This part closes one long side of a hot-swap fan tray, protects the fan leads behind it, and carries half of a 500 N pull from the front to the rear of the box. Taking the middle of the tray's front edge as datum (x along, z rearward, mm), it lies on folded sheet and is held by M3 screws at x ±206, z 30 and 76, and at x 0 and ±144, z 6.8 and 97.5; tongues 7.5 × 1.2 reach through its plane at x ±214.4, z 57.75. The screws' heads are 1.15 mm deep, and the holes in the sheet below open to 4.8 mm for them. Beyond x ±190 and behind z 82 the box stays 2.7 mm below the wall's inner face. The front plate's back is at z 1.2, nothing may pass z 104 or x ±222, and earthing tabs outside x ±215 stand 2.4 mm below its inner face from z 4.5 to 21. Neighbouring trays slide past close by, and bare hands hold the ends. We need 8,000 a year.

Hands and passing trays settle the details: no sharp ends and no raised screw heads. At 8,000 a year a progressive die pays, so the wall is 1 mm DC01 steel, stamped and then zinc plated.

The ends run 5 mm past the box, to x ±220, and fold inwards into open hems 3 mm thick. The hem takes 2 mm below the inner face, which clears the earthing tabs by 0.4 mm. The rear corners are hemmed as well, with a mitre gap of 0.3 mm.

Ten countersinks, 6.3 mm wide, sink the M3 heads. They go 0.73 mm deep and leave a narrow land in the sheet. The heads reach 0.15 mm past the wall into the 4.8 mm mouths below, so they sit flush and clamp the wall.

Two slots of 8.1 × 1.8 mm drop over the tongues with 0.3 mm of play a side, so the wall is located before the first screw goes in. The end hems run past them unbroken. Their legs are 2.5 mm long and end 0.7 mm from the slot and 4 mm behind the crown, about the least return that a hem in 1 mm sheet needs. A 3 mm leg would end only 0.2 mm from the slot. Breaking the hem there instead would leave 10 mm of raw edge, just 1.5 mm behind the crown, where fingers reach it.

The cut ends of the hems lie under the hands too, and are sharp when they leave the punch. The die therefore coins them to a radius of 0.3 mm before it folds them, together with the front edge that runs into them; plating follows. The edges of the mitre are coined alike, though the model draws them square.

The part in FreeCAD (millimetres):

```python
"""Side wall. Lies with its outer face down; y runs from the face to the rear."""

import FreeCAD as App
import Part
from FreeCAD import Vector

DEPTH = 104
LENGTH = 430  # of the box
END = LENGTH / 2
T = 1.2
SIDES = (-1, 1)
WALL_T, HEM_R = 1, 0.5  # open hem
HEM_H = 2 * (HEM_R + WALL_T)
WALL_OVER, WALL_FRONT = 5, 2
WALL_END, WALL_REAR = END + WALL_OVER - HEM_H / 2, DEPTH - HEM_H / 2  # where the folds begin
HEM_LEG, CORNER_HEM, MITRE_GAP = 2.5, 14, 0.3  # the leg ends short of the tongues' slots
EDGE_R = 0.3  # coined on the front edge and the cut ends of the hems; also on the mitre, drawn square
SLOT_PLAY = 0.3
TONGUE_Z, TONGUE_W = 57.75, 7.5
SINK_D, SINK_HOLE = 6.3, 4.85  # ISO 15065
TAB_SCREW_X, TAB_SCREW_Z = END - 9, (30, 76)
SIDE_SCREW_X, FRONT_SCREW_Z = (-144, 0, 144), 6.8
REAR_SCREW_Z = 97.5  # clear of the bend

TAB_HOLES = [(e * TAB_SCREW_X, z) for e in SIDES for z in TAB_SCREW_Z]
FRONT_HOLES = [(x, FRONT_SCREW_Z) for x in SIDE_SCREW_X]
REAR_HOLES = [(x, REAR_SCREW_Z) for x in SIDE_SCREW_X]
WALL_HOLES = TAB_HOLES + FRONT_HOLES + REAR_HOLES

Z_AXIS = Vector(0, 0, 1)


def hem(origin, length, turn=0):
    """A hem that folds up and back from the origin, extruded along y, with rounded ends, then turned about z."""
    leg_top, fold_top = Vector(-HEM_LEG, 0, HEM_H), Vector(0, 0, HEM_H)
    leg_under, fold_under = Vector(-HEM_LEG, 0, HEM_H - WALL_T), Vector(0, 0, HEM_H - WALL_T)
    foot, foot_top = Vector(0, 0, 0), Vector(0, 0, WALL_T)
    profile = Part.Wire([
        Part.makeLine(leg_top, fold_top),
        Part.Arc(fold_top, Vector(HEM_H / 2, 0, HEM_H / 2), foot).toShape(),
        Part.makeLine(foot, foot_top),
        Part.Arc(foot_top, Vector(HEM_R, 0, HEM_H / 2), fold_under).toShape(),
        Part.makeLine(fold_under, leg_under),
        Part.makeLine(leg_under, leg_top),
    ])
    solid = Part.Face(profile).extrude(Vector(0, length, 0))
    arcs = [e for e in solid.Edges if isinstance(e.Curve, Part.Circle)]
    solid = solid.makeFillet(EDGE_R, arcs)  # the fillet runs on along the leg
    return solid.rotated(Vector(0, 0, 0), Z_AXIS, turn).translated(origin)


def past_mitre(turn):
    """What a hem leaves free at the rear corner: the other hem's side and half the gap."""
    corner = Vector(-2 * HEM_LEG, -MITRE_GAP / 2, HEM_H / 2)
    return (
        Part.makeBox(4 * HEM_LEG, 2 * HEM_LEG, HEM_H, corner)
        .rotated(Vector(0, 0, 0), Z_AXIS, turn)
        .translated(Vector(WALL_END, WALL_REAR, 0))
    )


wall = Part.makeBox(2 * WALL_END, WALL_REAR - WALL_FRONT, WALL_T, Vector(-WALL_END, WALL_FRONT, 0))
front_edges = [
    e for e in wall.Edges
    if abs(e.CenterOfMass.y - WALL_FRONT) < 1e-6 and e.BoundBox.XLength > WALL_END
]
wall = wall.makeFillet(EDGE_R, front_edges)

end_hem = hem(Vector(WALL_END, WALL_FRONT, 0), WALL_REAR - WALL_FRONT).cut(past_mitre(45))
corner_hem = hem(Vector(WALL_END, WALL_REAR, 0), CORNER_HEM, 90).cut(past_mitre(225))
hems = [end_hem, corner_hem]
hems += [h.mirror(Vector(0, 0, 0), Vector(1, 0, 0)) for h in hems]
wall = wall.multiFuse(hems)

slot_x, slot_y = T + 2 * SLOT_PLAY, TONGUE_W + 2 * SLOT_PLAY
for side in SIDES:
    corner = Vector(side * (END - T / 2) - slot_x / 2, TONGUE_Z - slot_y / 2, 0)
    wall = wall.cut(Part.makeBox(slot_x, slot_y, WALL_T, corner))

# countersinks in the outer face
sink_depth = (SINK_D - SINK_HOLE) / 2  # 90 degrees
sink = Part.makeCone(SINK_D / 2, SINK_HOLE / 2, sink_depth).fuse(
    Part.makeCylinder(SINK_HOLE / 2, WALL_T - sink_depth, Vector(0, 0, sink_depth))
)
for x, y in WALL_HOLES:
    wall = wall.cut(sink.translated(Vector(x, y, 0)))

result = wall.removeSplitter()
Part.show(result)
```
